A plasma cutter of 8.6 kg, leads included, is carried in one hand by a grip on its roof. Design that grip.

- It stands on the flat sheet-metal roof, along the machine's centreline. Datum: the roof's surface, midway between the fixings.
- Fixings: two M5 threads under the roof, 83 mm to either side of the datum. The screws come from above, with pan heads 9.5 mm across and 3.7 mm high. The heads must not stand proud.
- Load: 260 N upward in the middle, a little over three times the machine's weight.
- Four fingers must fit, also in gloves: at least 25 mm high in the middle, and 100 mm long at half that height.
- The machine may be 300 mm high, and its roof lies at 230 mm, so 70 mm remain. The flat of the roof is 108 mm wide.
- It is used in workshops and on building sites.
- Yearly need: 4,000.

Two screws 166 mm apart and a pull in the middle make this a beam: 260 x 166 / 4 = 10.8 N m. I mould it in PA6-GF30 as an arch of U section, open below. The grip is 12 mm deep with 2.5 mm walls, which gives about 70 MPa at its lower edges. Glass-filled PA6 can bear that.

The open underside lets one core form the whole hollow, and the even wall avoids thick places that would sink. The outside tapers by 1.5° so that it leaves the mould. Four cross ribs tie the two side walls together where the hand squeezes them.

The finger room is 26 mm high and about 109 mm long at half height. The top edges are rounded to 4 mm for the palm. The fingers carry the machine's 84 N on the lower edges of the two 2.5 mm walls, and square edges would cut into a bare hand. So the walls' lower edges are rounded to 1 mm outside, where the fingers bend round them. Toward the hollow, those of walls and ribs are rounded to 0.5 mm, about as much as the ribs, 1.4 mm thick there, can take on both sides.

Each foot is 10 mm high. Its screw stands in an 11 mm well on a 3 mm seat, so the head ends 3.3 mm below the surface. A 14.5 mm boss surrounds the well, and the seat passes the clamping force down to the roof.

CAD program (FreeCAD, mm):

```python
"""Handle. An arch of U section, open below, with cross ribs and a sunk screw in each foot."""

import FreeCAD as App
import Part
from FreeCAD import Vector
from math import radians, sin, tan

CLEAR_M5 = 5.5
ROOT_R = 0.6
EDGE_R, HOLLOW_R = 1, 0.5  # the grip's lower edges: outside, and toward the hollow
HANDLE_L, HANDLE_W, HANDLE_H, HANDLE_GRIP, HANDLE_WALL, HANDLE_PITCH = 190, 24, 38, 12, 2.5, 166
HANDLE_BOSS, HANDLE_WELL, HANDLE_SEAT, HANDLE_FOOT_H, HANDLE_RIBS, HANDLE_RIB_PITCH = 14.5, 11, 3, 10, 4, 30
HANDLE_ARCH = [(-68, 0), (68, 0), (41, HANDLE_H - HANDLE_GRIP, 33), (-41, HANDLE_H - HANDLE_GRIP, 33)]  # the fingers' room
Z = Vector(0, 0, 1)


def outline(points, x):
    """A closed outline of (y, z) points at x; a corner (y, z, r) is rounded to r."""
    corners = [Vector(x, p[0], p[1]) for p in points]
    spans = []
    for i, p in enumerate(points):
        corner = corners[i]
        if len(p) == 3:
            r = p[2]
            back = (corners[i - 1] - corner).normalize()
            ahead = (corners[(i + 1) % len(corners)] - corner).normalize()
            half = back.getAngle(ahead) / 2
            middle = corner + (back + ahead).normalize() * (r / sin(half) - r)
            spans.append((corner + back * (r / tan(half)), middle, corner + ahead * (r / tan(half))))
        else:
            spans.append((corner, None, corner))
    edges = []
    for i, (start, middle, end) in enumerate(spans):
        if middle is not None:
            edges.append(Part.Arc(start, middle, end).toShape())
        edges.append(Part.makeLine(end, spans[(i + 1) % len(spans)][0]))
    return Part.Face(Part.Wire(edges))


def centred(w, h, r, z):
    """A rectangle about the axis at height z, its corners rounded to r."""
    u, v = w / 2 - r, h / 2 - r
    arcs = [
        Part.makeCircle(r, Vector(x, y, z), Z, a, a + 90)
        for x, y, a in ((u, v, 0), (-u, v, 90), (-u, -v, 180), (u, -v, 270))
    ]
    lines = [Part.makeLine(arcs[k - 1].Vertexes[-1].Point, arcs[k].Vertexes[0].Point) for k in range(4)]
    return Part.Wire([e for pair in zip(lines, arcs) for e in pair])


def prism(points):
    """Extrudes an outline of (y, z) points along x, past both sides of the handle."""
    return outline(points, -HANDLE_W).extrude(Vector(2 * HANDLE_W, 0, 0))


def handle_body(inset):
    """The arch of the handle without its finger room, made smaller all round by inset."""
    end, top = HANDLE_L / 2 + 1, HANDLE_H - inset
    w, h, r = HANDLE_W - 2 * inset, HANDLE_L - 2 * inset, 9 - inset
    draft = HANDLE_H * tan(radians(1.5))
    block = Part.makeLoft([centred(w, h, r, 0), centred(w - 2 * draft, h - 2 * draft, r - draft, HANDLE_H)], True, True)
    side = [(end, 0), (end, HANDLE_FOOT_H - inset), (76 - inset / 3, HANDLE_FOOT_H - inset, 10 + inset), (46 - inset / 3, top, 45 - inset)]
    body = block.common(prism(side + [(-p[0], *p[1:]) for p in side[::-1]])).removeSplitter()
    # the rim between crown and walls, without the lines that cross the crown
    rim = [
        e for e in body.Edges
        if e.BoundBox.ZMin > 1 and (abs(e.CenterOfMass.x) > 1 or abs(e.CenterOfMass.y) > 85)
    ]
    return body.makeFillet(4 - inset, rim)


outer, inner = handle_body(0), handle_body(HANDLE_WALL)

room = inner
ribs = [HANDLE_RIB_PITCH * (k - (HANDLE_RIBS - 1) / 2) for k in range(HANDLE_RIBS)]
for y in ribs:
    room = room.cut(prism([(y - 0.5, 0), (y + 0.5, 0), (y + 0.8, HANDLE_H), (y - 0.8, HANDLE_H)]))
flanks = [
    e for e in room.Edges
    if e.CenterOfMass.z > 1 and any(abs(e.CenterOfMass.y - y) < 1 for y in ribs)
]
room = room.makeFillet(ROOT_R, flanks)
for side in (-1, 1):
    boss = Part.makeCone(
        HANDLE_BOSS / 2, HANDLE_BOSS / 2 + HANDLE_H * tan(radians(1)), HANDLE_H,
        Vector(0, side * HANDLE_PITCH / 2, 0),
    )
    room = room.cut(boss)

well = Part.makeCone(HANDLE_WELL / 2, HANDLE_WELL / 2 + 0.6, HANDLE_H - HANDLE_SEAT, Vector(0, 0, HANDLE_SEAT))
well = well.makeFillet(ROOT_R, [e for e in well.Edges if e.BoundBox.ZMax < HANDLE_SEAT + 1])
well = well.fuse(Part.makeCylinder(CLEAR_M5 / 2, HANDLE_SEAT))

# the lower edges, rounded for the fingers; each fillet runs on along the edges that join smoothly
part = outer.cut(prism(HANDLE_ARCH))
below = HANDLE_H - HANDLE_GRIP + 1
sides = [e for e in part.Edges if e.BoundBox.ZMax < below and abs(e.CenterOfMass.y) < 1]
part = part.makeFillet(EDGE_R, sides).cut(room)
rib_edges = [
    e for e in part.Edges
    if e.CenterOfMass.z < below and abs(e.CenterOfMass.x) < 1 and any(abs(e.CenterOfMass.y - y) < 1 for y in ribs)
]
part = part.makeFillet(HOLLOW_R, rib_edges)
for side in (-1, 1):
    part = part.cut(well.translated(Vector(0, side * HANDLE_PITCH / 2, 0)))

result = part.removeSplitter()
Part.show(result)
```
